Inductive sensors on the column must see where the lift carriage is. Design the target that the carriage carries past them.

Take the carriage's middle as datum, on its rear plate, with y sideways and z up. The plate has M8 threads at y = 70, z = 32 and -32. The sensors are M12 with 8 mm reach. They stand in a vertical line at y = 138, with their faces 7 mm from the plate. A post begins at y = 160. Two screw heads, 16 mm across and 10 mm high, sit at y = 102, z = 68 and -68.

Once a limit sensor has tripped, it must stay covered while the carriage runs on by 113 mm. Speed is 1 m/s. We build 150 machines a year, with one target each.

An inductive sensor sees steel best, so the flag is 3 mm mild steel, laser-cut flat and zinc-plated. On the plate it leaves a 4 mm gap to the sensors, half their reach.

The target is 24 mm wide and 130 mm high, centred at y = 138. That covers the 113 mm of overrun and leaves 17 mm for the sensor's own width. Its outer edge is 10 mm from the post.

A plate of full height would hit the two screw heads. So a neck only 40 mm high joins the target to a foot of 30 x 94 mm, which has two 9 mm holes for the M8 screws. With the screws 64 mm apart, the flag can't swing.

CAD program (CadQuery, mm):

```python
"""Flag, drawn flat from the carriage's middle: x here is the brief's y, and y is its z. The face at z = 0 looks at the sensors, the other lies on the plate."""

import cadquery as cq

SIDES = (-1, 1)
CLEAR = {3: 3.4, 4: 4.5, 5: 5.5, 6: 6.6, 8: 9, 10: 11, 12: 13.5}  # ISO 273, medium
PLATE = 3
BLADE_SCREWS = (140, 64)
SENSOR_Y, FLAG_W, FLAG_H, FLAG_NECK = 138, 24, 130, 40  # the flag covers a limit sensor while the carriage runs on by 113

x, z = BLADE_SCREWS[0] / 2, BLADE_SCREWS[1] / 2
foot = (
    cq.Workplane("XY", origin=(x, 0, 0))
    .rect(30, 2 * z + 30)
    .extrude(PLATE)
    .edges("|Z")
    .fillet(5)
)
neck = cq.Workplane("XY", origin=(x, 0, 0)).box(
    SENSOR_Y - x, FLAG_NECK, PLATE, centered=(False, True, False)
)
blade = (
    cq.Workplane("XY", origin=(SENSOR_Y, 0, 0))
    .rect(FLAG_W, FLAG_H)
    .extrude(PLATE)
    .edges("|Z")
    .fillet(3)
)
flag = (
    foot.union(neck)
    .union(blade)
    .faces(">Z")
    .workplane(origin=(0, 0, PLATE))
    .pushPoints([(x, s * z) for s in SIDES])
    .hole(CLEAR[8])
)

result = flag
```
